- Job: closes a micro servo's gear chamber, bolts the servo to the model and holds the upper ends of its shafts
- Datum: centre of the servo's base, z up, x toward the output, mm
- Mounting: two 2 mm screws at x = ±14.4, on a face at z = 21.2
- Case below: nominally 23.8 x 11.7, seam at z = 19.4, locating lips 21.74 x 9.64 over their outer faces
- Case screws: 1.2, from below at x = ±10.6, y = ±4.55, ending at z = 23.2
- Output, x = 5.4: wheels 9.9 across up to z = 25.8; ball bearing 8 x 2 from z = 27.9, 124 N sideways; 4.9 spline passes out
- Gear pin, x = -0.6: 1.2 across, top at z = 29.8, 84 N; wheels up to 9.9 across below z = 22.95, then a pinion 3.3 across up to z = 25.9
- Motor pinion, x = -6.45: 2.94 across, up to z = 21
- Stop finger: 3 wide, 4.95 reach, z = 25.8 to 27.8; to be stopped 95 degrees either side of +x against 116 N
- Yearly need: 50,000

Bearing, pin and stops all load this cover, so it is a stiff moulding in PA6-GF30, with its seats cored from below.

- Beside the wheels the room is 10.3 across, which leaves 0.7 of wall in the 11.7 width.
- The bearing sits in a tower under a 0.7 roof. Six crush ribs take up its play, and the seat sees 124 / (8 x 2) = 8 MPa.
- The pin has a blind hole 3.8 deep under its own cap: 84 / (1.2 x 3.8) = 18 MPa.
- The finger runs in a track of 5.05 radius, whose ends lie flat against it at 95 degrees. Contact is about 0.98 x 1.8 mm, or 66 MPa at stall. That is the highest of these pressures and needs a test.
- The lugs are 2.4 thick, with 2.1 holes that slots open to the tips.
- The case screws form their threads in 1.0 pilot holes, 4.6 deep, in four corner bosses.

CAD program (FreeCAD, mm):

```python
"""Top cover."""

import FreeCAD as App
import Part
from FreeCAD import Vector
from math import asin, cos, degrees, radians, sin, tan

LENGTH, WIDTH, CORNER_R, EDGE_R = 23.8, 11.7, 0.8, 0.3
UPPER_SEAM = 19.4
SHOULDER = 26.4
DRAFT = 0.5
LUG_Z, LUG_T, LUG_SPAN, LUG_R, LUG_EDGE_R = 21.2, 2.4, 32.6, 1.2, 0.15
LUG_PITCH, LUG_HOLE, LUG_SLOT = 28.8, 2.1, 1.1  # for the 2 mm mounting screws of a micro servo bay
SKIRT_X, SKIRT_STEP = 10.6, 0.1  # under the lugs the skirt steps in, where the mould parts
LABEL_X, LABEL_L, LABEL_W, LABEL_R, LABEL_DEPTH = -7.45, 5.8, 9.6, 0.2, 0.15
TOWER_D, TOWER_TOP, LOBE_W, LOBE_BLEND = 11.5, 29.9, 5.8, 0.4
RING_D, RING_TOP, RING_BLEND, CAP_D, CAP_TOP, CAP_BLEND = 9.8, 30.6, 0.15, 2.9, 30.8, 0.3
SCREW_INSET = 1.3
SCREW_PLACES = [(i * (LENGTH / 2 - SCREW_INSET), j * (WIDTH / 2 - SCREW_INSET)) for i in (-1, 1) for j in (-1, 1)]
WALL = 1.0
INSIDE_R = 0.25
BOSS_BLEND = 0.4
SCREW_HOLE, PILOT_D, PILOT_DEPTH, BOSS_D = 1.35, 1.0, 4.6, 2.6
WHEEL_ROOM, TRACK_D, ROOF = 10.3, 10.1, 0.7  # room of the wheels and of the stop finger; the roof lies over the bearing
LEAD_IN = 0.25
PIN_BOSS_H = 0.1
MODULE = 0.3  # of the gears; with the tooth counts below it spaces the gear pin from the output
PINION_TEETH = 8
WHEEL_TEETH = 32
BOTTOM_FACE, CENTRE_FACE, TOP_FACE, OUTPUT_FACE = 0.6, 0.8, 1.5, 2.6
WHEEL_GAP, COVER_GAP, END_PLAY, BREAK = 0.25, 0.2, 0.05, 0.1
OUTPUT_X = 5.4
PIN_X = OUTPUT_X - MODULE * (PINION_TEETH + WHEEL_TEETH) / 2
BOTTOM_Z = UPPER_SEAM + PIN_BOSS_H + END_PLAY
CENTRE_Z = BOTTOM_Z + BOTTOM_FACE + WHEEL_GAP
TOP_Z = CENTRE_Z + CENTRE_FACE + WHEEL_GAP
OUTPUT_Z = TOP_Z + TOP_FACE + WHEEL_GAP
CHAMBER_TOP = OUTPUT_Z + OUTPUT_FACE + COVER_GAP
PIN_D = 1.2
PIN_L = 12
PIN_PRESS = 0.01
PIN_Z = CAP_TOP - WALL - PIN_L
SPLINE_D = 4.9
BEARING_D = 8.0
BEARING_W = 2.0
BEARING_PLAY, CRUSH, CRUSH_RIB_D, CRUSH_RIBS = 0.02, 0.04, 0.6, 6  # ribs take up the outer ring's play
BEARING_Z = RING_TOP - ROOF - BEARING_W
STOP_T = 2.0
FINGER_W = 3.0
STOP_ANGLE = 95
STOP_Z = OUTPUT_Z + OUTPUT_FACE
HEX_TOP = STOP_Z + STOP_T
Z_AXIS = Vector(0, 0, 1)


def lean(height):
    """How far a drafted wall moves over a height."""
    return height * tan(radians(DRAFT))


def polar(r, angle):
    return r * cos(angle), r * sin(angle)


def top_edges(shape):
    return max(shape.Faces, key=lambda f: f.CenterOfMass.z).OuterWire.Edges


def outline(arcs, z, inset=0):
    """A closed wire of arcs (x, y, radius, from, to) joined by lines.

    The angles are those of the outward normal, and a hollow arc has a negative radius.
    """
    curves = []
    for x, y, r, start, end in arcs:
        curves.append([Vector(x, y, z) + Vector(*polar(r - inset, radians(a)), 0) for a in (start, (start + end) / 2, end)])
    edges = []
    for points, following in zip(curves, curves[1:] + curves[:1]):
        edges.append(Part.Arc(*points).toShape())
        if (following[0] - points[2]).Length > 1e-6:
            edges.append(Part.LineSegment(points[2], following[0]).toShape())
    return Part.Wire(edges)


def four_quarters(quarter):
    """The arcs of a whole outline from those of its +x +y quarter."""
    half = quarter + [(-x, y, r, 180 - b, 180 - a) for x, y, r, a, b in reversed(quarter)]
    return half + [(-x, -y, r, a + 180, b + 180) for x, y, r, a, b in half]


def rounded(length, width, radius):
    return four_quarters([(length / 2 - radius, width / 2 - radius, radius, 0, 90)])


def straight(arcs, z0, z1):
    return Part.Face(outline(arcs, z0)).extrude(Vector(0, 0, z1 - z0))


def drafted(arcs, z0, z1, end_r=0):
    """A prism that has the outline's size at z0 and narrows toward z1, where its edges may be rounded."""
    prism = Part.makeLoft([outline(arcs, z0), outline(arcs, z1, lean(z1 - z0))], True, True)
    if end_r:
        prism = prism.makeFillet(end_r, top_edges(prism))
    return prism


# Lugs, each with a hole that a slot opens to the tip
cover = drafted(rounded(LUG_SPAN, WIDTH - 2 * lean(LUG_Z - UPPER_SEAM), LUG_R), LUG_Z, LUG_Z + LUG_T)
slot = Part.makeCylinder(LUG_HOLE / 2, LUG_T, Vector(LUG_PITCH / 2, 0, LUG_Z))
slot = slot.fuse(Part.makeBox(LUG_SPAN - LUG_PITCH, LUG_SLOT, LUG_T, Vector(LUG_PITCH / 2, -LUG_SLOT / 2, LUG_Z)))
for angle in (0, 180):
    cover = cover.cut(slot.rotated(Vector(0, 0, 0), Z_AXIS, angle))
cover = cover.removeSplitter()
cover = cover.makeFillet(LUG_EDGE_R, top_edges(cover))

# Body with its label recess and the steps in the skirt
cover = cover.fuse(drafted(rounded(LENGTH, WIDTH, CORNER_R), UPPER_SEAM, SHOULDER)).removeSplitter()
cover = cover.makeFillet(EDGE_R, top_edges(cover))
label = straight(rounded(LABEL_L, LABEL_W, LABEL_R), SHOULDER, SHOULDER - LABEL_DEPTH)
cover = cover.cut(label.translated(Vector(LABEL_X, 0, 0)))
skirt_h = LUG_Z - UPPER_SEAM
skirt = Part.makeBox(LUG_SPAN, 2 * WIDTH, skirt_h, Vector(-LUG_SPAN / 2, -WIDTH, UPPER_SEAM))
skirt = skirt.cut(Part.makeBox(2 * SKIRT_X, 2 * WIDTH, skirt_h, Vector(-SKIRT_X, -WIDTH, UPPER_SEAM)))
skirt = skirt.cut(straight(rounded(LENGTH - 2 * SKIRT_STEP, WIDTH - 2 * SKIRT_STEP, CORNER_R), UPPER_SEAM, LUG_Z))
cover = cover.cut(skirt).removeSplitter()

# Tower with its side lobe, the ring over the bearing and the cap over the gear pin
blend_reach, blend_y = TOWER_D / 2 + LOBE_BLEND, LOBE_W / 2 + LOBE_BLEND
blend_angle = degrees(asin(blend_y / blend_reach))
blend_x = OUTPUT_X - blend_reach * cos(radians(blend_angle))
tower = [
    (PIN_X, 0, LOBE_W / 2, 90, 270),
    (blend_x, -blend_y, -LOBE_BLEND, 270, 180 + blend_angle),
    (OUTPUT_X, 0, TOWER_D / 2, 180 + blend_angle, 540 - blend_angle),
    (blend_x, blend_y, -LOBE_BLEND, 180 - blend_angle, 90),
]
cover = cover.fuse(drafted(tower, SHOULDER - EDGE_R, TOWER_TOP)).removeSplitter()
cover = cover.makeFillet(EDGE_R, top_edges(cover))
for x, r, top, edge, blend in ((OUTPUT_X, RING_D / 2, RING_TOP, LUG_EDGE_R, RING_BLEND), (PIN_X, CAP_D / 2, CAP_TOP, EDGE_R, CAP_BLEND)):
    foot, under = r + blend + BREAK, TOWER_TOP - WALL
    blend_mid, edge_mid = blend * (1 - cos(radians(45))), edge * (1 - cos(radians(45)))
    blend_start, blend_end = Vector(x + r + blend, 0, TOWER_TOP), Vector(x + r, 0, TOWER_TOP + blend)
    edge_start, edge_end = Vector(x + r, 0, top - edge), Vector(x + r - edge, 0, top)
    pad = Part.Wire([
        *Part.makePolygon([edge_end, Vector(x, 0, top), Vector(x, 0, under), Vector(x + foot, 0, under), Vector(x + foot, 0, TOWER_TOP), blend_start]).Edges,
        Part.Arc(blend_start, Vector(x + r + blend_mid, 0, TOWER_TOP + blend_mid), blend_end).toShape(),
        Part.LineSegment(blend_end, edge_start).toShape(),
        Part.Arc(edge_start, Vector(x + r - edge_mid, 0, top - edge_mid), edge_end).toShape(),
    ])
    cover = cover.fuse(Part.Face(pad).revolve(Vector(x, 0, 0), Z_AXIS, 360)).removeSplitter()

# Gear chamber between four screw bosses, widened beside the wheels
boss_x, boss_y = SCREW_PLACES[-1]
boss_reach = BOSS_D / 2 + BOSS_BLEND
near = WALL + BOSS_BLEND - SCREW_INSET
turn = degrees(asin(near / boss_reach))
far = boss_reach * cos(radians(turn))
chamber = four_quarters([
    (boss_x - near, boss_y - far, BOSS_BLEND, 0, 90 - turn),
    (boss_x, boss_y, -BOSS_D / 2, 90 - turn, turn),
    (boss_x - far, boss_y - near, BOSS_BLEND, turn, 90),
])
cover = cover.cut(drafted(chamber, UPPER_SEAM, SHOULDER - WALL, end_r=INSIDE_R))
for x, d, top in ((PIN_X, WHEEL_ROOM, SHOULDER - WALL), (OUTPUT_X, WHEEL_ROOM, CHAMBER_TOP), (PIN_X, LOBE_W - 2 * WALL, CHAMBER_TOP)):
    cover = cover.cut(Part.makeCone(d / 2, d / 2 - lean(top - UPPER_SEAM), top - UPPER_SEAM, Vector(x, 0, UPPER_SEAM)))
for x, y in SCREW_PLACES:
    place = Vector(x, y, UPPER_SEAM)
    cover = cover.cut(Part.makeCone(PILOT_D / 2 + lean(PILOT_DEPTH) / 2, PILOT_D / 2 - lean(PILOT_DEPTH) / 2, PILOT_DEPTH, place))
    cover = cover.cut(Part.makeCone(SCREW_HOLE / 2, 0, SCREW_HOLE, place))
cover = cover.removeSplitter()

# Track of the stop plate's finger, which ends in the two stop faces
stop, track_top = radians(STOP_ANGLE), HEX_TOP + COVER_GAP
track_h = track_top - CHAMBER_TOP
output = Vector(OUTPUT_X, 0, CHAMBER_TOP)
points = [(0, 0), polar(TOWER_D, -stop), (2 * TOWER_D, 0), polar(TOWER_D, stop), (0, 0)]
track = Part.Face(Part.makePolygon([output + Vector(x, y, 0) for x, y in points])).extrude(Vector(0, 0, track_h))
for side in (-1, 1):
    finger = Part.makeBox(TOWER_D, FINGER_W, track_h, output - Vector(0, FINGER_W / 2, 0))
    track = track.fuse(finger.rotated(output, Z_AXIS, side * STOP_ANGLE))
track = track.removeSplitter().common(Part.makeCylinder(TRACK_D / 2, track_h, output))
cover = cover.cut(track).removeSplitter()

# Seats of the bearing, with its crush ribs, and of the gear pin, each with a lead-in
seat = (BEARING_D + BEARING_PLAY) / 2
seat_h = BEARING_Z + BEARING_W - CHAMBER_TOP
bearing = Part.makeCylinder(seat, seat_h, output)
for i in range(CRUSH_RIBS):
    x, y = polar((BEARING_D - CRUSH + CRUSH_RIB_D) / 2, radians(i * 360 / CRUSH_RIBS))
    bearing = bearing.cut(Part.makeCylinder(CRUSH_RIB_D / 2, seat_h, output + Vector(x, y, 0)))
pin = Vector(PIN_X, 0, CHAMBER_TOP)
for tool in (
    bearing,
    Part.makeCone(seat + LEAD_IN, seat, LEAD_IN, output),
    Part.makeCylinder(seat + BEARING_PLAY, track_h, output),
    Part.makeCylinder(SPLINE_D / 2 + 0.15, RING_TOP - CHAMBER_TOP, output),
    Part.makeCone(seat + BEARING_PLAY, seat - 2 * CRUSH, 2 * LEAD_IN, Vector(OUTPUT_X, 0, track_top)),
    Part.makeCylinder((PIN_D - PIN_PRESS) / 2, PIN_Z + PIN_L - CHAMBER_TOP, pin),
    Part.makeCone(PIN_D / 2 + LEAD_IN, 0, PIN_D / 2 + LEAD_IN, pin),
):
    cover = cover.cut(tool)

result = cover.removeSplitter()
Part.show(result)
```
